Upright frame of a 2200 W hot water dispenser, between front panel and rear tank; 50,000 a year.

Datum: x from the centreline, y from the front, z from the worktop, in mm.

- Front panel: meets at y 22; six 2.9 screws, x ±59, z 46, 200, 290, not visible from the front.
- Base: top z 5.5; screws from below at (±61, 65.5).
- Top cover: underside z 316.5; rear screws x ±30, z 309.
- Rear face: y 72. Tank front: y 77.8 at the top, 80.6 at z 50.
- Tank deck: four screws x ±50, z 11 and 24, carrying 3.2 N m when lifted full.
- Tank guide: screws x 0, z 165 and 200.
- Heater mounts: seats y 49.25; x 18 and 58, z 127 and 273.
- Mains board, 76 × 112: back y 61, centre (-30, 122); screws at x -63.5, z 70.5 and 173.5, and at x 3.5, z 128 and 173.5.
- Level switch, 7 × 6 × 24 high: centre x 42, z 64, rear y 77.
- Side skins hook at x 64.8, y 72.3 to 75.5. Each has an earth tab, 4.8 high and 0.5 thick, that slides in from above and passes the back at x 64.3 to 64.8, z 306.
- Through the back: mains cord at x -35, z 17; pump hose, 9 mm, with the pump's two leads at x 38, z 21.75.
- Hot hose, 9 mm: crosses x 19 at z 312 and needs a rest there.
- Warm air out, spills kept off the board.

The frame carries mains parts and has many seats at different depths, so I mould it in ABS V0, pulled front to back. Only the two holes for the base's screws lie across the pull; a slide with two pins forms them from below. It is a channel: a 2.5 mm back and two sides, open to the front for assembly.

Six tubes of 8 mm bore run from the back to y 22. The panel's screws go in through them, so none shows at the front. The heater's bosses are 20 mm long and hollow behind their screws, which avoids thick sections.

The deck's 3.2 N m acts over 13 mm between screw rows, so each upper screw pulls at most 3200/13/2 = 123 N. Ribs round the ties, reaching forward to y 48, lead this into the lowest screw tubes.

Two vents open downward under hoods. The board gets a wall on its wet side and a roof that falls 5 mm toward the side wall. The level switch sits in a pocket that bulges toward the tank. A rib 2 mm thick on each side takes a skin's hook with 0.3 mm of play.

The model, in FreeCAD:

```python
"""Chassis."""

import math

import FreeCAD as App
import Part
from FreeCAD import Vector

WIDTH, DEPTH, HEIGHT = 150, 206, 322
SEAM_Y, SEAM = 76, 1.5  # between top cover and lid
WALL, THIN, DRAFT = 2.5, 2, 0.6
CAP_H = 5.5
RIM_Z = HEIGHT - CAP_H
SKIN_T = 0.5
UNDER_Z = 3
BASE_Z = UNDER_Z + WALL
SKIN_PLAY = 0.3
WALL_Y, SPLIT_Y = 69.5, 22  # inner face of the chassis; where it meets the panel
BACK_Y = WALL_Y + WALL
HOOK_X = 64.3
EARTH_Z = 306
EARTH_W = 4.8
PILOT, CLEAR, BOSS, WELL, HOLE_DEEP = 2.3, 3.3, 6.6, 8, 9  # for 2.9 tapping screws
WELL_X, VENT_W, VENT_H, VENT_OUT, VENTS = 59, 54, 8, 4.5, [(-22, z) for z in (255, 272)]
WELLS = [(s * WELL_X, z) for s in (-1, 1) for z in (46, 200, 290)]
CHASSIS_FEET = [(s * 61, 65.5) for s in (-1, 1)]
COVER_SCREWS = [(s * 30, 309) for s in (-1, 1)]
TIE_X, TIE_Z, TIE_WEB, WEB_Y, RIB = 50, (11, 24), 4.5, 48, 1.8  # the screws that tie the deck to the chassis
TIES = [(s * TIE_X, z) for s in (-1, 1) for z in TIE_Z]
GUIDE_SCREWS = (165, 200)
LEDGE_Z = 30
PLINTH_Z = 40
CORD_X, CORD_Z = -35, 17
SHIELD_X, SHIELD_Y, SHIELD_Z, ROOF_FALL = 10.5, 42, (60, 188), 5
WET_X = 38
SOCKET_TOP = PLINTH_Z - THIN
CAGE_AT = (42, 100)
REED_Z, REED_Y, REED = 64, 77, (7, 6, 24)
HOSE_D = 9
PUMP_Z = (BASE_Z + SOCKET_TOP) / 2
HEATER_Y = 48
HEATER_Z = 125
HEATER_L = 150
HEATER_END = 8
MOUNT_H, MOUNT_EAR = 12, 20
MOUNT_Z = (HEATER_Z + HEATER_END, HEATER_Z + HEATER_L - HEATER_END)
MOUNT_SCREWS = [(WET_X + s * MOUNT_EAR, z) for s in (-1, 1) for z in (MOUNT_Z[0] - MOUNT_H / 2, MOUNT_Z[1] + MOUNT_H / 2)]
LONG_BOSSES = [(x, HEATER_Y + WALL / 2, z) for x, z in MOUNT_SCREWS]
APEX_Z = 312
POWER_AT = (-30, 122)
POWER_Y = 61
POWER_HOLES, POWER_REST = [(-33.5, 51.5), (33.5, 51.5), (-33.5, -51.5), (33.5, 6)], (33.5, -51.5)
SIDES = (-1, 1)


def drafted_y(x0, x1, z0, z1, start, end, angle=DRAFT):
    """A rectangle in x and z at y = start, drawn to y = end and narrowing by its draft."""
    x, z = (x0 + x1) / 2, (z0 + z1) / 2
    w, h = abs(x1 - x0) / 2, abs(z1 - z0) / 2
    less = abs(end - start) * math.tan(math.radians(angle))
    wires = []
    for y, a, b in ((start, w, h), (end, w - less, h - less)):
        corners = [(x - a, z - b), (x + a, z - b), (x + a, z + b), (x - a, z + b), (x - a, z - b)]
        wires.append(Part.makePolygon([Vector(px, y, pz) for px, pz in corners]))
    return Part.makeLoft(wires, True, True)


def tapered_y(outline, start, end, angle=0.5):
    """A counterclockwise outline in x and z at y = start, narrowing toward y = end; its inner corners open into cones."""
    axis = Vector(0, 1, 0)
    less = (start - end) * math.tan(math.radians(angle))
    base = [Vector(x, start, z) for x, z in outline]
    inward = [(b - a).normalize().cross(axis) for a, b in zip(base, base[1:] + base[:1])]
    faces = [Part.Face(Part.makePolygon(base + base[:1]))]
    arcs, arrive, leave = [], [], []
    for i, corner in enumerate(base):
        before, after = inward[i - 1], inward[i]
        centre = Vector(corner.x, end, corner.z)
        if before.cross(after).y > 0:  # an inner corner
            p, q = centre + before * less, centre + after * less
            middle = centre + (before + after).normalize() * less
            arcs.append([Part.Arc(p, middle, q).toShape()])
            turn = math.degrees(before.getAngle(after))
            faces.append(Part.LineSegment(corner, p).toShape().revolve(corner, axis, turn))
        else:
            p = q = centre + (before + after) * (less / (1 + before.dot(after)))
            arcs.append([])
        arrive.append(p)
        leave.append(q)
    edges = []
    for i in range(len(base)):
        j = (i + 1) % len(base)
        edges += arcs[i] + [Part.LineSegment(leave[i], arrive[j]).toShape()]
        faces.append(Part.Face(Part.makePolygon([base[i], base[j], arrive[j], leave[i], base[i]])))
    faces.append(Part.Face(Part.Wire(edges)))
    return Part.Solid(Part.Shell(faces))


def peg(d, start, end, angle=DRAFT):
    """A round boss, or the pin that forms a hole: d across at start, narrowing toward end."""
    start = Vector(start)
    way = Vector(end) - start
    if not angle:
        return Part.makeCylinder(d / 2, way.Length, start, way)
    less = way.Length * math.tan(math.radians(angle))
    return Part.makeCone(d / 2, d / 2 - less, way.Length, start, way)


def screw_boss(body, root, tip, deep=HOLE_DEEP):
    """A boss from root to tip, with its pilot hole."""
    root, tip = Vector(root), Vector(tip)
    way = (root - tip).normalize()
    return body.fuse(peg(BOSS + 0.4, root, tip)).cut(peg(PILOT, tip, tip + way * deep, 0.5))


def screw_well(body, mouth, end):
    """A tube through which a screw reaches a boss at its end."""
    mouth, end = Vector(mouth), Vector(end)
    seat = end - (end - mouth).normalize() * WALL
    return body.fuse(peg(WELL + 3.4, mouth, end)).cut(peg(WELL, mouth, seat)).cut(peg(CLEAR, end, seat, 0))


def foot_block(body, x, y, wall_y):
    """Takes a screw from under the base."""
    block = drafted_y(x - 3.2, x + 3.2, BASE_Z, BASE_Z + HOLE_DEEP, wall_y, y - 3.2)
    return body.fuse(block).cut(peg(PILOT, (x, y, BASE_Z), (x, y, BASE_Z + HOLE_DEEP), 0))


def storey(y):
    """The room between base and top cover, drafted both ways from y."""
    outline = (-WIDTH, WIDTH, BASE_Z, RIM_Z)
    return drafted_y(*outline, y, -1, 0.5).fuse(drafted_y(*outline, y, DEPTH, 0.5))


def chassis_body(inset=0):
    half = WIDTH / 2 - 0.8 - inset
    return drafted_y(-half, half, -HEIGHT / 4, HEIGHT * 1.25, SPLIT_Y, BACK_Y - inset)


def reed_pocket(wall=0):
    w, h = REED[0] / 2 + 1 + wall, REED[2] / 2 + 2 + wall
    return drafted_y(CAGE_AT[0] - w, CAGE_AT[0] + w, REED_Z - h, REED_Z + h, WALL_Y, REED_Y + wall, 2)


def vent_hood(x, z, wall=0):
    """Warm air leaves downward, under hoods that shed spills. Without a wall: the room inside them."""
    w = VENT_W / 2 + wall
    return drafted_y(x - w, x + w, z + wall / 4, z + VENT_H + wall, WALL_Y, BACK_Y + VENT_OUT - RIB + wall, 2)


def tie_web(x, top):
    """An arch of ribs around a pair of ties."""
    outer, inner, foot = TIE_WEB + RIB / 2, TIE_WEB - RIB / 2, BASE_Z - 1
    outline = [
        (x - outer, foot), (x - inner, foot), (x - inner, top - RIB / 2), (x + inner, top - RIB / 2),
        (x + inner, foot), (x + outer, foot), (x + outer, top + RIB / 2), (x - outer, top + RIB / 2),
    ]
    return tapered_y(outline, WALL_Y, WEB_Y)


def splash_shield():
    """A wall between the power board and the wet side, and a roof that drains away from it."""
    (low, top), x, left = SHIELD_Z, SHIELD_X - RIB / 2, WALL - WIDTH / 2
    outline = [(x, low), (x + RIB, low), (x + RIB, top), (left, top - ROOF_FALL), (left, top - ROOF_FALL - RIB), (x, top - RIB)]
    return tapered_y(outline, WALL_Y, SHIELD_Y)


chassis = chassis_body().cut(chassis_body(WALL))
rib, top = HOOK_X + SKIN_T + SKIN_PLAY, WELLS[0][1]
for s in SIDES:
    chassis = chassis.fuse(drafted_y(s * rib, s * (rib + THIN), BASE_Z - 1, RIM_Z + 1, BACK_Y, SEAM_Y - SKIN_T - SKIN_PLAY))
    chassis = chassis.cut(drafted_y(s * (rib - THIN), s * rib, EARTH_Z - EARTH_W / 2 - SKIN_PLAY, HEIGHT, BACK_Y, WALL_Y, 0))
    chassis = chassis.fuse(tie_web(s * TIE_X, top))  # lead the ties' pull into the lowest well
for x, z in VENTS:
    chassis = chassis.fuse(vent_hood(x, z, RIB))
for x, z in VENTS:
    chassis = chassis.cut(vent_hood(x, z))
chassis = chassis.fuse(drafted_y(3 - HOOK_X, HOOK_X - 3, LEDGE_Z - 1.8, LEDGE_Z, BACK_Y, SEAM_Y + SEAM))  # covers the gap to the deck
chassis = chassis.fuse(splash_shield())
hose_z = APEX_Z - HOSE_D / 2 - 2.1
chassis = chassis.fuse(peg(4, (WET_X / 2, WALL_Y, hose_z), (WET_X / 2, HEATER_Y - 3, hose_z)))  # the hot hose hangs over it
rest_x, rest_z = POWER_AT[0] + POWER_REST[0], POWER_AT[1] + POWER_REST[1]
chassis = chassis.fuse(peg(4, (rest_x, WALL_Y, rest_z), (rest_x, POWER_Y, rest_z)))  # props the power board
chassis = chassis.fuse(reed_pocket(THIN)).cut(reed_pocket())
for x, z in WELLS:
    chassis = screw_well(chassis, (x, BACK_Y, z), (x, SPLIT_Y, z))
for x, y, z in LONG_BOSSES + [(POWER_AT[0] + x, POWER_Y, POWER_AT[1] + y) for x, y in POWER_HOLES]:
    chassis = screw_boss(chassis, (x, WALL_Y, z), (x, y, z))
for x, y, z in LONG_BOSSES:  # the long bosses are hollow behind their screws
    chassis = chassis.cut(peg(4, (x, BACK_Y, z), (x, y + HOLE_DEEP + 1.5, z)))
for x, y in CHASSIS_FEET:
    chassis = foot_block(chassis, x, y, WALL_Y)
for x, z in COVER_SCREWS:
    chassis = chassis.fuse(peg(BOSS, (x, WALL_Y, z), (x, BACK_Y - HOLE_DEEP - 1.5, z)))
    chassis = chassis.cut(peg(PILOT, (x, BACK_Y, z), (x, BACK_Y - HOLE_DEEP, z), 0.5))
holes = [(12, WET_X, PUMP_Z), (16, CORD_X, CORD_Z)] + [(CLEAR, *at) for at in TIES] + [(CLEAR, 0, z) for z in GUIDE_SCREWS]
for d, x, z in holes:
    chassis = chassis.cut(peg(d, (x, BACK_Y, z), (x, WALL_Y, z), 0))

result = chassis.common(storey(BACK_Y)).removeSplitter()
Part.show(result)
```
